In a 5:1 planetary gearbox, three of these gears run between a sun and a fixed ring.

- Sun 18 teeth, ring 72 teeth, module 1.25, 20°, straight. Both are cut 0.03 mm thin for backlash; 0.06 mm is wanted in each mesh.
- Centre at 28.125 mm from the gearbox's axis.
- It turns on a needle cage 15 × 21 × 21, whose rollers run directly on the gear.
- It has 22.2 mm between two hardened thrust washers, 15 × 28.
- Peak tooth force: 1,130 N at the sun and the same at the ring, on opposite flanks, in both directions of drive.
- 1,600 rpm on its pin, greased for life.
- 4,500 a year.

The gap between sun and ring sets the tooth count: (72 - 18) / 2 = 27. What remains is to make the teeth and the bore last.

At the sun, 1,130 N over 22 mm of face gives about 925 MPa of contact stress. That calls for a hard skin, and every tooth is also bent both ways in each turn, which calls for a tough core. The gear is therefore of 16MnCr5, turned, hobbed and case-hardened.

The needles need a hard, round track too, so the Ø21 bore is ground after hardening. Between it and the tooth roots, at Ø30.6, 4.8 mm of steel remains, nearly four modules.

The teeth are 0.03 mm thin, which makes 0.06 mm with either partner. The faces are ground to 22 mm and leave 0.2 mm of end play. Chamfers of 0.5 mm take the hard, brittle corners off the ends of the tips.

CAD program (FreeCAD, mm):

```python
"""Planet."""

from math import acos, cos, degrees, pi, radians, sin, tan

import FreeCAD as App
import Part
from FreeCAD import Vector

NEEDLES = (15, 21, 21)
MODULE = 1.25
PLANET_Z = 27
FACE = 22
THINNING = 0.03


def polar(radius, angle):
    return Vector(radius * cos(radians(angle)), radius * sin(radians(angle)), 0)


def half_section(outside, inside):
    """The half section between two turned contours."""
    points = [Vector(d / 2, 0, z) for d, z in [*outside, *reversed(inside)]]
    return Part.Face(Part.makePolygon(points + points[:1]))


def gear_outline(module, teeth, shift=0, thinning=0, tip_d=None, root_d=None):
    """Involute teeth, 20 degrees, with a tooth on +Y."""
    pitch_r, alpha = module * teeth / 2, radians(20)
    base_r = pitch_r * cos(alpha)
    tip_r = tip_d / 2 if tip_d else pitch_r + module * (1 + shift)
    root_r = root_d / 2 if root_d else pitch_r - module * (1.25 - shift)
    involute = lambda a: tan(a) - a
    half = lambda r: degrees((module * (pi / 2 + 2 * shift * tan(alpha)) - thinning) / (2 * pitch_r) + involute(alpha) - involute(acos(base_r / r)))
    start = max(base_r, root_r)
    radii = [start + (tip_r - start) * t for t in (0, 0.1, 0.3, 0.6, 1)]
    step = 360 / teeth
    flanks = []
    for side in (-1, 1):
        flank = []
        if start > root_r:
            angle = 90 + side * half(start)
            flank.append(Part.LineSegment(polar(root_r, angle), polar(start, angle)).toShape())
        spline = Part.BSplineCurve()
        spline.interpolate([polar(r, 90 + side * half(r)) for r in radii])
        flank.append(spline.toShape())
        flanks.append(flank)
    tip = Part.Arc(*[polar(tip_r, 90 + a) for a in (-half(tip_r), 0, half(tip_r))]).toShape()
    root = Part.Arc(*[polar(root_r, 90 + a) for a in (half(start), step / 2, step - half(start))]).toShape()
    tooth = [*flanks[0], tip, *reversed(flanks[1]), root]
    return Part.Face(Part.Wire([edge.rotated(Vector(), UP, k * step) for k in range(teeth) for edge in tooth]))


UP = Vector(0, 0, 1)
# Turned contours as (diameter, z), with 0.5 chamfers outside and 0.3 in the bore
PLANET_D = MODULE * (PLANET_Z + 2)
PLANET_OUTSIDE = [(PLANET_D - 2 * 0.5, 0), (PLANET_D, 0.5), (PLANET_D, FACE - 0.5), (PLANET_D - 2 * 0.5, FACE)]
PLANET_INSIDE = [(NEEDLES[1] + 2 * 0.3, 0), (NEEDLES[1], 0.3), (NEEDLES[1], FACE - 0.3), (NEEDLES[1] + 2 * 0.3, FACE)]

blank = half_section(PLANET_OUTSIDE, PLANET_INSIDE).revolve(Vector(), UP, 360)
teeth = gear_outline(MODULE, PLANET_Z, thinning=THINNING, tip_d=MODULE * (PLANET_Z + 2.2)).extrude(UP * FACE)
planet = blank.common(teeth)

result = planet
Part.show(result)
```
